- Earths a surge protector's circuit board to its DIN rail, with no wire; 200,000 a year.
- Datum: X from the product's middle, Y up from the rail's underside.
- The rail's flange is 1.0 thick, at Y 6.5 to 7.5. Its edge is at X -23.3, and the rail's upright wall at X -19.3.
- The board reaches from Y 10.4 upwards and from X -41 to the right. One contact is soldered flat on each of its faces, located by pegs, 1.5 mm across, at (-29, 12.5) and (-25, 12.5).
- Between the board and the back wall there is 0.9 mm.
- The housing's floor slopes from Y 5.3 at X -44.8 to Y 2.4 at X -28.4.
- The product is hooked on tilted by 10 degrees, then swung level; contact must survive this.
- Surge: 5 kA each, 8/20 µs, through a zinc-plated surface.

The contact must bite through the rail's surface and still follow a flange that tilts by 10 degrees. A flat fork of phosphor bronze does both. At 0.8 mm it fits the 0.9 mm gap behind the board, and the same blank serves both faces. It is stamped along the grain and tinned for soldering.

Two rounded teeth stand 0.7 mm apart, so the 1.0 mm flange spreads each prong by 0.15 mm. They touch 2.6 mm in from the flange's edge. The force is estimated at 18 N a tooth. At the root, 2.65 mm deep and 10.8 mm from the tooth, that gives 18 x 10.8 / (0.8 x 2.65² / 6) = 210 MPa.

The fork hangs on a neck 1.3 mm high, which runs out to X -40.8 and back up to the soldered strip. This detour lets it float. The neck is also the narrowest path, at 1 mm². Two 1.6 mm holes fit the pegs.

The part in OpenSCAD (millimetres):

```openscad
// Earth contact.

$fn = 96;

RAIL_H = 7.5;
RAIL_T = 1;
EARTH_T = 0.8;
EARTH_NIP = 0.15;  // 18 N a tooth
TOOTH_X = -20.7;  // 2.6 in from the flange's edge
EARTH_Y = 12.5;
EARTH_PEGS = [[-29, EARTH_Y], [-25, EARTH_Y]];
EARTH_HOLE = 1.6;

// [x, distance from the rail flange's middle, fillet]
EARTH_PRONG = [
    [-31.5, 0.55, 0.5], [-23.6, 1.05, 0.5], [TOOTH_X - 0.8, 1.05, 0.4],
    [TOOTH_X, RAIL_T / 2 - EARTH_NIP - 0.07, 0.3], [TOOTH_X + 1, 0.85, 0.3],
    [TOOTH_X + 1, 2.1, 0.4], [-31, 3.2, 2], [-34.5, 3.2, 0.8], [-34.5, 0.65, 0.6]
];

// [x, y, fillet]
EARTH_EDGE = [
    for (i = [len(EARTH_PRONG) - 1 : -1 : 0])
        let (p = EARTH_PRONG[i]) [p[0], RAIL_H - RAIL_T / 2 - p[1], p[2]],
    for (p = EARTH_PRONG) [p[0], RAIL_H - RAIL_T / 2 + p[1], p[2]],
    [-38.8, 7.65, 0.8], [-38.8, 11, 0.8], [-23, 11, 0.5], [-23, 14, 0.5],
    [-30.5, 14, 0.5], [-31.5, 13, 0.5], [-40.8, 13, 2], [-40.8, 6.35, 1.5]
];

function xy(p) = [p[0], p[1]];
function unit(v) = v / norm(v);

// The arc that rounds corner p, on the way from a to b.
function fillet(a, p, b, r) =
    let (
        u = unit(a - p),
        v = unit(b - p),
        half = acos(u * v) / 2,
        centre = p + unit(u + v) * r / sin(half),
        from = p + u * r / tan(half) - centre,
        start = atan2(from[1], from[0]),
        sweep = sign(v[0] * u[1] - v[1] * u[0]) * (180 - 2 * half),
        steps = max(2, ceil($fn * abs(sweep) / 360))
    )
    [for (i = [0 : steps])
        let (t = start + sweep * i / steps) centre + r * [cos(t), sin(t)]];

// A face through corners [x, y, fillet].
module outline(points) {
    n = len(points);
    polygon([
        for (i = [0 : n - 1])
            each fillet(xy(points[(i + n - 1) % n]), xy(points[i]),
                        xy(points[(i + 1) % n]), points[i][2])
    ]);
}

module discs(d, at) {
    for (p = at)
        translate(p)
            circle(d = d);
}

linear_extrude(height = EARTH_T)
    difference() {
        outline(EARTH_EDGE);
        discs(EARTH_HOLE, EARTH_PEGS);
    }
```
